Design the exchangeable block that carries heat from a heated seat into twelve sample tubes.

Outside it must match the blocks customers own: 95×76×51 mm. It drops into a bay 96×77 at the bottom and rests on a flat seat, about 89×70, which supplies up to 100 W and reaches 105 °C.

Tubes: 15 ml, body 16.9 mm, the last 22 mm tapering to a rounded tip of about 5 mm radius, caps 23.5 mm across. 5 ml tubes of the same body also go in. All twelve places must take caps at once, and tubes should sit about 48 deep.

A check probe, 4.5 mm thick, measures near the middle. Users lift the hot block with two M4 rods, which screw in by 6 mm; it must hang level. It gets washed and autoclaved. Volume: 3,000 a year.

Heat has to climb from the seat past the tubes, so the block is solid aluminium, 6061-T6, milled from bar and anodised against washing.

Caps of 23.5 set the pitch at 24, in four columns and three rows. Wells of 17.2 clear the tube by 0.15 a side and leave webs of 6.8 between them; the thinnest outer wall is 2.9. The last 22 mm follow the tube's cone down to a 5 mm radius, since a flat-bottomed well would leave air round the tip. A ball mill cuts it. At 48 deep, 3 mm of floor remains.

The small holes go where four wells leave most metal. The probe's is 5 wide and 30 deep, 12 off centre. The two M4 threads, 10 deep, lie opposite each other about the centre, so the block hangs level.

The bottom edge has a 0.8 chamfer to find the bay, and each well a 0.5 chamfer to find the tube.

The model, in FreeCAD:

```python
"""Block."""

import math
import FreeCAD as App
import Part
from FreeCAD import Vector

TAP_DRILL = {3: 2.5, 4: 3.3, 5: 4.2}


def tan(degrees):
    return math.tan(math.radians(degrees))


BLOCK_W = 95
BLOCK_L = 76
BLOCK_H = 51
BLOCK_R = 1
WELL_D, WELL_DEPTH, WELL_PITCH, WELL_LEAD = 17.2, 48, 24, 0.5  # tube 15 hole: the pitch clears caps of 23.5; takes 5 ml tubes too
WELL_CONE, WELL_TIP_R = 22, 5  # follows the cone of a 15 ml tube
WELL_TAPER = math.degrees(math.atan2(WELL_D / 2, WELL_CONE - WELL_TIP_R) - math.asin(WELL_TIP_R / math.hypot(WELL_D / 2, WELL_CONE - WELL_TIP_R)))
WELLS = [((i - 1.5) * WELL_PITCH, (j - 1) * WELL_PITCH) for j in range(3) for i in range(4)]
LIFTER_HOLES, LIFTER_D = [(-WELL_PITCH, WELL_PITCH / 2), (WELL_PITCH, -WELL_PITCH / 2)], 4  # the block hangs level between two lifters
PROBE_AT, PROBE_D = (0, -WELL_PITCH / 2), 5
PROBE_DEPTH, LIFTER_THREAD, LIFTER_DEPTH, BLOCK_LEAD = 30, 10, 14, 0.8


def drilled(d, depth, at):
    """A blind hole down from the point at, depth to its shoulder, with a 140 degree point."""
    point = d / 2 / tan(70)
    hole = Part.makeCylinder(d / 2, depth, at - Vector(0, 0, depth))
    return hole.fuse(Part.makeCone(0, d / 2, point, at - Vector(0, 0, depth + point)))


def tip_point(degrees):
    """The point of the well's round tip at an angle from +x, in the XZ plane."""
    a = math.radians(degrees)
    return Vector(WELL_TIP_R * math.cos(a), 0, WELL_TIP_R + WELL_TIP_R * math.sin(a))


tip_start = Vector(0, 0, 0)
tip_end = tip_point(-WELL_TAPER)
tip = Part.Arc(tip_start, tip_point(-(90 + WELL_TAPER) / 2), tip_end).toShape()
sides = Part.makePolygon([
    tip_end,
    Vector(WELL_D / 2, 0, WELL_CONE),
    Vector(WELL_D / 2, 0, WELL_DEPTH - WELL_LEAD),
    Vector(WELL_D / 2 + WELL_LEAD, 0, WELL_DEPTH),
    Vector(0, 0, WELL_DEPTH),
    tip_start,
])
profile = Part.Face(Part.Wire([tip] + sides.Edges))
well = profile.revolve(Vector(0, 0, 0), Vector(0, 0, 1), 360)

block = Part.makeBox(BLOCK_W, BLOCK_L, BLOCK_H, Vector(-BLOCK_W / 2, -BLOCK_L / 2, 0))
block = block.makeFillet(BLOCK_R, [e for e in block.Edges if abs(e.BoundBox.ZLength - BLOCK_H) < 0.01])
block = block.makeChamfer(BLOCK_LEAD, [e for e in block.Edges if e.CenterOfMass.z < 0.01])

for x, y in WELLS:
    block = block.cut(well.translated(Vector(x, y, BLOCK_H - WELL_DEPTH)))
block = block.cut(drilled(PROBE_D, PROBE_DEPTH, Vector(*PROBE_AT, BLOCK_H)))
for x, y in LIFTER_HOLES:
    block = block.cut(Part.makeCylinder(LIFTER_D / 2, LIFTER_THREAD, Vector(x, y, BLOCK_H - LIFTER_THREAD)))
    block = block.cut(drilled(TAP_DRILL[LIFTER_D], LIFTER_DEPTH, Vector(x, y, BLOCK_H)))

result = block
Part.show(result)
```
